A 38 kg battery pack hangs in an opening in a sweeper's steel deck, its top level with the deck's top face, and two straps across it hold it down. Rubber pads under the pack are squeezed by 2 mm and press it up against each strap with as much as 750 N; that squeeze must largely survive. The pack is 268 mm long in the strap's direction, and the deck has an M6 threaded hole 59 mm beyond each end of it. Between a hand grip and the pack's side there is 86 mm of width. 600 straps a year.

Pack and deck are level, so the strap can be a straight flat bar with no folds. What matters is that it doesn't bow and let the pads relax.

It bears on the pack's two edges, 59 mm from the screws, with 375 N at each. A 30 × 8 mm section lifts about 0.7 mm there, which leaves most of the 2 mm squeeze. At 4 mm thick it would be eight times as soft and the pads would lose their grip. The stress is low: 375 × 59 / 320 = 69 MPa.

The holes are 6.6 mm and 386 mm apart, and the strap runs 10 mm past each, 406 mm in all. At 30 mm wide it keeps well clear of the grip.

It is laser cut from S235 and zinc plated.

The part in CadQuery (millimetres):

```python
"""Battery strap. y is measured from the sweeper's nose, so the pack's ends lie at y = 386 and 654; x = 0 is the strap's middle and z = 0 the deck's top face."""

import cadquery as cq

THICK = 8
STRAP_Y = (327, 713)

strap = (
    cq.Workplane("XY", origin=(0, sum(STRAP_Y) / 2, 0))
    .rect(30, STRAP_Y[1] - STRAP_Y[0] + 20)
    .extrude(THICK)
    .edges("|Z")
    .fillet(4)
)
holes = (
    cq.Workplane("XY")
    .pushPoints([(0, y) for y in STRAP_Y])
    .circle(6.6 / 2)
    .extrude(THICK)
)

result = strap.cut(holes)
```
